A press's slide runs on ball guides whose fixed halves are screwed to plates on the frame's columns. This part fills the gap between such a plate and the ground pad on the column, 130 mm wide and 300 mm high. Welded frames differ, so the gap averages 1.9 mm and is measured at each place during assembly. Three M16 screws cross it, 35 mm to one side of the pad's upright centre line, at mid-height and 110 mm above and below. The guide passes up to 5 kN sideways, along the joint. Four places in each of 24 presses need 96 a year, in a workshop with oil mist.

The part only has to be flat, cover the pad and have the right thickness. It is laser cut from S235 sheet, which comes flat and even enough. The mean thickness is 1.9 mm, and the sheet is picked to suit the gap that the fitter measures. Sheet comes in steps of some tenths of a millimetre, which is too coarse for preloaded ball guides. So the fitter takes the next sheet thinner than the gap and makes up the rest, to within 0.05 mm, with steel shim foil cut to the same outline and holes.

It covers the whole pad, 130 x 300 mm, so the guide's plate bears on all of it. The corners have a 6 mm radius.

Three 17.5 mm holes pass the M16 screws. They are closed holes, so the shim can't slip out, though the screws must come out to change it. The sideways force is held by friction: with 50 kN in each screw and a coefficient of 0.15 the joint holds 22 kN against 5 kN. Blackening protects it from rust and adds no thickness that matters.

The model, in CadQuery:

```python
"""Gib shim. It lies between the gib, which is the plate that holds a guide, and the pad on a column."""

import cadquery as cq

GIB_H = 300
SHIM_W, SHIM_T = 130, 1.9  # gib shims are fitted to the weldments at assembly; at their mean thickness
SHIM_X = 25  # middle of the shim, from the gib's middle
GIB_SCREWS = [(60 - SHIM_X, y) for y in (-110, 0, 110)]
hole = 17.5  # M16 clearance

result = (
    cq.Workplane("XY")
    .rect(SHIM_W, GIB_H)
    .extrude(SHIM_T)
    .edges("|Z")
    .fillet(6)
    .faces(">Z")
    .workplane(origin=(0, 0, SHIM_T))
    .pushPoints(GIB_SCREWS)
    .hole(hole)
)
```
